A 2.25 kg battery, 184 mm across the robot, 86 long and 68 high, rides on this part, held by a 20 mm strap and two end stops; reckon with knocks of 5 g. Lengths run from the robot's middle toward this end, widths from its centre line. The pack lies from 42 to 128 mm. The drive's encoder, in the robot's middle, reaches out to 25 mm at the part's height. Two posts, 16 mm wide and centred 96 mm out on each side, carry the part and take M4 screws at 39 and 70 mm. A 4 mm wall stands across it from 133 to 137 mm, with two 24 mm wide tabs pointing down, centred 62 mm out. Each stop has a 24 x 4 mm tab, centred at 90 mm and beginning 92.5 mm out. The steered tyre leaves 106 mm of half width up to 112 mm, and 95 beyond. It works in the open, and one a year is enough.

At 5 g the pack weighs 110 N. Between the posts the shelf spans 176 mm, and beside the strap slots it is 101 mm wide, so 4 mm thickness gives 110 x 176/8 over 269 mm3, or 9 MPa. Phenolic laminate bears about 100, so I rout it from 4 mm sheet.

The plate is 109 x 208 mm. Past 106 mm its half width falls from 104 to 90 mm to clear the tyre.

The stops' tabs drop into closed slots with 0.1 mm of play a side. The wall's tabs sit in notches open to the end edge. A round bit can't cut a square corner, so each inside corner gets a 3.2 mm relief hole and the tabs seat fully.

Two 4 mm wide slots lie along the edges of the pack's long sides, so the strap pulls straight down its flanks. Four 4.5 mm holes take the screws into the posts.

CAD program (build123d, mm):

```python
"""Battery shelf. Drawn toward +X; it lies at the rear."""

import math
from build123d import *

PLATE = 4
CUTTER = 3  # router bit, which sets the reliefs in corners
CLEAR = {2.5: 2.9, 3: 3.4, 4: 4.5, 5: 5.5, 6: 6.6}
LINK_Y = 96  # the posts' middles, from the centre line
UPPER_X = 70
BAY_X, BAY_Y, BAY_GAP = 133, 104, 28  # inside of the bulkheads; half the width; half the gap between the shelves
BAY_WAIST, BAY_CORNER = 90, 106  # half the width beside the tyres, and where it begins
BLOCK_SCREW_X = 39
TAB = 24
BULKHEAD_TABS = (-62, 62)
BATTERY = ((-128, -42), (-92, 92), (125, 193))
STRAP_W = 20
STRAP_T = 1.2
BATTERY_STOP_X = 90
BATTERY_STOP_Y = BATTERY[1][1] + 0.5
X, Y, Z = Vector(1, 0, 0), Vector(0, 1, 0), Vector(0, 0, 1)
CUT = Mode.SUBTRACT
STANDING = (Align.CENTER, Align.CENTER, Align.MIN)


def facing(at, along, x_dir=None):
    """The place whose z axis runs from at in the direction along."""
    along = Vector(along).normalized()
    return Plane(at, x_dir or (Y if abs(along.X) > 0.9 else X - along * along.X), along).location


def outline(points, plane=Plane.XY, radius=0):
    """A closed sketch through (u, v) or (u, v, corner radius)."""
    with BuildSketch(plane) as sketch:
        with BuildLine():
            Polyline(*[p[:2] for p in points], close=True)
        make_face()
        for u, v, r in [(*p, radius)[:3] for p in points]:
            if r:
                fillet(sketch.vertices().sort_by_distance((u, v, 0))[0], r)
    return sketch.sketch


def mirrored(half):
    """A whole outline from its half at v > 0."""
    return half + [(u, -v, *r) for u, v, *r in reversed(half) if v]


def prism(points, plane, start, end, radius=0, mode=Mode.ADD):
    extrude(outline(points, plane.offset(start), radius), end - start, dir=plane.z_dir, mode=mode)


def block(x, y, z, radius=0, mode=Mode.ADD):
    prism([(x[0], y[0]), (x[1], y[0]), (x[1], y[1]), (x[0], y[1])], Plane.XY, *sorted(z), radius, mode)


def boss(at, along, d, length, mode=Mode.ADD):
    with Locations(facing(at, along)):
        Cylinder(d / 2, length, align=STANDING, mode=mode)


def hole(at, along, d, depth):
    boss(at, along, d, depth, CUT)


def slot(a, b, width, plane, start, end, mode=CUT):
    with BuildSketch(plane.offset(start)) as sketch:
        SlotArc(Edge.make_line(a, b), width)
    extrude(sketch.sketch, end - start, dir=plane.z_dir, mode=mode)


def mortise(x, y, deep=PLATE):
    """A slot for a tab, with a relief for the bit in each corner."""
    block((x[0] - 0.1, x[1] + 0.1), (y[0] - 0.1, y[1] + 0.1), (0, deep), mode=CUT)
    wide = x[1] - x[0] > y[1] - y[0]
    for u in x:
        for v in y:
            hole((u + wide * math.copysign(1.5, sum(x) / 2 - u), v + (not wide) * math.copysign(1.5, sum(y) / 2 - v), 0), Z, CUTTER + 0.2, deep)


def across(middle):
    return middle - TAB / 2, middle + TAB / 2


def shelf_holes(s):
    for x in (BLOCK_SCREW_X, UPPER_X):
        hole((x, s * LINK_Y, 0), Z, CLEAR[4], PLATE)
    near, far = across(s * BULKHEAD_TABS[1])
    block((BAY_X - 0.1, BAY_X + PLATE), (near - 0.1, far + 0.1), (0, PLATE), mode=CUT)
    for y in (near + 1.5, far - 1.5):
        hole((BAY_X, y, 0), Z, CUTTER + 0.2, PLATE)


SHELF_EDGE = [(BAY_GAP, BAY_Y, 2), (BAY_CORNER, BAY_Y, 4), (BAY_CORNER + 6, BAY_WAIST, 4), (BAY_X + PLATE, BAY_WAIST, 2)]  # cut back for the tyre at full lock and full bump

with BuildPart() as shelf:
    prism(mirrored(SHELF_EDGE), Plane.XY, 0, PLATE)
    for s in (-1, 1):
        shelf_holes(s)
        mortise(across(BATTERY_STOP_X), sorted((s * BATTERY_STOP_Y, s * (BATTERY_STOP_Y + PLATE))))
    for x in (-BATTERY[0][0] + STRAP_T / 2, -BATTERY[0][1] - STRAP_T / 2):
        slot((x, -STRAP_W / 2), (x, STRAP_W / 2), 4, Plane.XY, 0, PLATE)

result = shelf.part
```
